One of these holds each digit of a robot hand to the palm; all five digits use it. Datum: the digit's root on the palm's face; x toward the thumb, y backward through the palm, z along the open finger, in mm.

- Palm: M2 threads at x ±5, z 0, and a notch from x 0.2 to 4.8, open upward from z 4.2.
- Knuckle pivot: axis along x at y 24.5, z 16. Its 6 mm flange seats at x 2.5, with a spigot 3.46 across and 1.8 long pointing to +x, and a screw with a 5 mm washer behind.
- Link pin: an M2 shoulder screw at y −6.5, z 6.5, seated at x −9.5.
- The first phalanx fills x −2 to 2. Closed, it needs a stop at z 13.4.

Neighbouring digits leave room from x −12 to 9. Loads: 0.39 N m at stall, and 12 N sideways at z 108.5. Dry rooms; 2,500 a year.

The pivot lies behind the palm and the link pin in front, on opposite sides of the finger. A Z from one sheet reaches both: a web on the palm's face, an ear bent forward and a cheek bent backward through the notch.

The sideways push sets the material. About the cheek's middle it twists with 12 × 99.5 = 1,194 N mm. In a strip 8.9 mm high and 2 mm thick that is 1,194 / (0.286 × 8.9 × 2²) = 117 MPa of shear, equivalent to 203. Aluminium 5052 would yield, so I use S355, laser-cut, bent twice and zinc-plated black.

The cheek's bend starts above the lower wing, with a relief slot 2 mm wide between them. Its end is fully round, because the digit's whole load passes it. The web's upper edge, at 13.4 mm, is the closing stop.

The 3.5 mm pivot seat is reamed and the ear tapped after bending, in a jig, so that the two axes stay true to each other.

The model, in FreeCAD:

```python
"""Knuckle bracket. A Z: the ear in front of the palm anchors the knuckle link, the cheek behind it carries the knuckle, the web stops the closed digit."""

import math

import FreeCAD as App
import Part
from FreeCAD import Vector

M2 = 2
M2_CLEAR = 2.2
SHEET, BEND_R = 2, 2
PHALANX_T, LINK_T, GAP = 4, 1.5, 0.5
KNUCKLE = Vector(24.5, 16, 0)
ANCHOR = Vector(-6.5, 6.5, 0)
SEAT_D = 3.5
LEAD_IN = 0.3
ROOT_SCREW_X, ROOT_W, ROOT_LOW = 5, 8.5, -4
RELIEF = SHEET  # the slot under the cheek's bend; its end is round, as the digit's whole load passes it
EAR_R, EAR_GAP = 3, 1
EAR_LOW, EAR_HIGH = ANCHOR.y - EAR_R, ANCHOR.y + EAR_R
CHEEK_LOW, CHEEK_KNEE, CHEEK_R = 4.5, 11, 4
CHEEK_HIGH = 13.4  # the closed first phalanx stops on this edge
FIRST_Z = -PHALANX_T / 2
MIDDLE_Z = FIRST_Z - GAP - PHALANX_T
KNUCKLE_LINK_Z = MIDDLE_Z - GAP - LINK_T
EAR_Z = KNUCKLE_LINK_Z - EAR_GAP - SHEET
CHEEK_Z = FIRST_Z + PHALANX_T + GAP
X, Z = Vector(1, 0, 0), Vector(0, 0, 1)
FRONT_VIEW = App.Rotation(X, 90)  # x, y become x, z
SIDE_VIEW = App.Rotation(Vector(1, 1, 1), 120)  # x, y become y, z


def rounded(corners):
    """A polygon of corners (x, y, radius)."""
    points = [Vector(x, y, 0) for x, y, _ in corners]
    ends, arcs = [], []
    for i, (x, y, radius) in enumerate(corners):
        p = points[i]
        if radius == 0:
            ends.append((p, p))
            arcs.append(None)
            continue
        back = (points[i - 1] - p).normalize()
        ahead = (points[(i + 1) % len(points)] - p).normalize()
        half = back.getAngle(ahead) / 2
        reach = radius / math.tan(half)
        start, end = p + back * reach, p + ahead * reach
        middle = p + (back + ahead).normalize() * (radius / math.sin(half) - radius)
        ends.append((start, end))
        arcs.append(Part.Arc(start, middle, end).toShape())
    edges = []
    for i, arc in enumerate(arcs):
        if arc:
            edges.append(arc)
        edges.append(Part.LineSegment(ends[i][1], ends[(i + 1) % len(ends)][0]).toShape())
    return Part.Face(Part.Wire(edges))


def disc(x, y, radius):
    return Part.Face(Part.Wire(Part.Circle(Vector(x, y, 0), Z, radius).toShape()))


def plate(profile, origin, view):
    """A sheet of the profile, laid in the view's plane through origin."""
    return profile.extrude(Z * SHEET).transformed(App.Placement(origin, view).toMatrix())


def quarter_ring(centre, angle, height):
    """A right-angle bend about centre, in the quarter that begins at angle."""
    outer = Part.makeCylinder(BEND_R + SHEET, height, Vector(), Z, 90)
    ring = outer.cut(Part.makeCylinder(BEND_R, height))
    return ring.rotated(Vector(), Z, angle).translated(centre)


fold = SHEET + BEND_R
left, right = EAR_Z + fold, CHEEK_Z - BEND_R

wing = [(ROOT_W, ROOT_LOW, 2), (ROOT_W, CHEEK_LOW - RELIEF, 2), (right, CHEEK_LOW - RELIEF, 0)]
crest = [(right, CHEEK_HIGH, 0), (FIRST_Z - GAP, CHEEK_HIGH, 0.5), (left + SHEET, EAR_HIGH, 1), (left, EAR_HIGH, 0)]
palm = rounded([(left, ROOT_LOW, 1), *wing, *crest])
palm = palm.cut(disc(right, CHEEK_LOW - RELIEF / 2, RELIEF / 2))
for x in (-ROOT_SCREW_X, ROOT_SCREW_X):
    palm = palm.cut(disc(x, 0, M2_CLEAR / 2))
palm = plate(palm, Vector(), FRONT_VIEW)

ear_bend = quarter_ring(Vector(left, -fold, EAR_LOW), 90, EAR_HIGH - EAR_LOW)
cheek_bend = quarter_ring(Vector(right, BEND_R, CHEEK_LOW), 270, CHEEK_HIGH - CHEEK_LOW)

nose = ANCHOR.x - EAR_R
ear = rounded([(-fold, EAR_LOW, 0), (-fold, EAR_HIGH, 0), (nose, EAR_HIGH, 2.5), (nose, EAR_LOW, 2.5)])
ear = ear.cut(disc(ANCHOR.x, ANCHOR.y, M2 / 2))
ear = plate(ear, Vector(EAR_Z, 0, 0), SIDE_VIEW)

far, high = KNUCKLE.x + CHEEK_R, KNUCKLE.y + CHEEK_R
head = [(far - 6, CHEEK_LOW, 8), (far, KNUCKLE.y - CHEEK_R, 6), (far, high, CHEEK_R), (KNUCKLE.x - 2, high, CHEEK_R)]
cheek = rounded([(BEND_R, CHEEK_LOW, 0), *head, (CHEEK_KNEE + 3, CHEEK_HIGH, 6), (BEND_R, CHEEK_HIGH, 0)])
cheek = cheek.cut(disc(KNUCKLE.x, KNUCKLE.y, SEAT_D / 2))
cheek = plate(cheek, Vector(CHEEK_Z, 0, 0), SIDE_VIEW)

bracket = palm.multiFuse([ear_bend, cheek_bend, ear, cheek]).removeSplitter()
seat = Vector(CHEEK_Z, KNUCKLE.x, KNUCKLE.y)
bracket = bracket.cut(Part.makeCone(SEAT_D / 2 + LEAD_IN, SEAT_D / 2 - LEAD_IN, 2 * LEAD_IN, seat, X))

result = bracket
Part.show(result)
```
